A small four-rotor aircraft carries its battery on top. Design the part that the battery lies on and that closes the body.

Datum: x to the tail, y from the centre line, in mm; holes off the centre line are mirrored.

- It rests on standoffs and is held by M3 screws at (−54.5, 14.5), (−8.5, 14.5) and (39, 12).
- M2 screws pass through it into the nose frame at (−85.5, 13.2) and (−76.5, 13.2). One more, at (−60.8, 0), holds a camera mount.
- The pack weighs 190 g and presses with 15 N at full thrust. It lies on two rubber pads, 3 mm thick, stuck to the top of the part; they hold it clear of the M3 screws' heads, which stand 1.65 mm high.
- Two straps, 20 × 2 mm, pass underneath and up both sides, at about x = −32 and x = 13.
- Propeller tips sweep circles of 63.5 mm radius round (−68.5, ±85) at this height. Stay 4 mm clear.
- The tail part begins at x = 42.8.
- Outdoor use, 1,500 a year; low cost matters more than the last gram.

With 15 N in the middle of the longest bay, 47.5 mm between standoffs, the moment is 15 × 47.5 / 4 = 178 N mm. A 2 mm sheet has about 24 mm of width left there, so the stress is 178 / 16 = 11 MPa. Phenolic laminate carries that easily, and it is cheap to rout.

The outline has two waists, 28 and 26.6 mm wide, each 28 mm long at its narrowest. A strap sits in each and can creep only about 4 mm either way along the body. Between them the plate widens to 36 mm, which leaves 1.85 mm beside the M3 holes. Its nearest corner stays 4.3 mm from the front propeller tips.

The nose is 32.4 mm wide round the M2 holes. The rear edge stops at x = 42.5, a gap of 0.3 mm to the tail part. A slot of 21 × 2.5 mm lies on the centre line at x = 11.

The model, in CadQuery:

```python
"""Deck."""

import cadquery as cq

DECK_T = 2
M2_CLEAR = 2.3
M3_CLEAR = 3.3
FRONT_POST, MIDDLE_POST, REAR_POST = (-54.5, -14.5), (-8.5, -14.5), (39, -12)
POSTS = [FRONT_POST, MIDDLE_POST, REAR_POST]
PLATE_R = 1.5
DECK_OUTLINE = [(-89.5, -16.2), (-65, -16.2), (-58, -18), (-52, -18), (-47, -14), (-19, -14), (-11, -18), (-6, -18), (-1, -13.3), (27, -13.3), (35, -15.8), (42.5, -15.8)]
DECK_SLOT_X, DECK_SLOT_L, DECK_SLOT_W = 11, 21, 2.5
CHEEK_Y = 11.2
CHEEK_T = 4
CHEEK_SCREW_Y = CHEEK_Y + CHEEK_T / 2
CHEEK_TOP_X = (-85.5, -76.5)
MOUNT_SCREW_X = -60.8


def whole(half):
    """A symmetric outline from its left half."""
    return [*half, *[(x, -y) for x, y in reversed(half) if y]]


def both(points):
    return [(x, way * y) for x, y in points for way in (1, -1)]


MOUNT_SCREWS = [*both([(x, -CHEEK_SCREW_Y) for x in CHEEK_TOP_X]), (MOUNT_SCREW_X, 0)]

deck = (
    cq.Workplane("XY")
    .polyline(whole(DECK_OUTLINE))
    .close()
    .extrude(DECK_T)
    .edges("|Z")
    .fillet(PLATE_R)
    .faces(">Z")
    .workplane(origin=(0, 0, 0))
    .pushPoints([(DECK_SLOT_X, 0)])
    .slot2D(DECK_SLOT_L, DECK_SLOT_W)
    .cutThruAll()
    .pushPoints(both(POSTS))
    .hole(M3_CLEAR)
    .pushPoints(MOUNT_SCREWS)
    .hole(M2_CLEAR)
)

result = deck
```
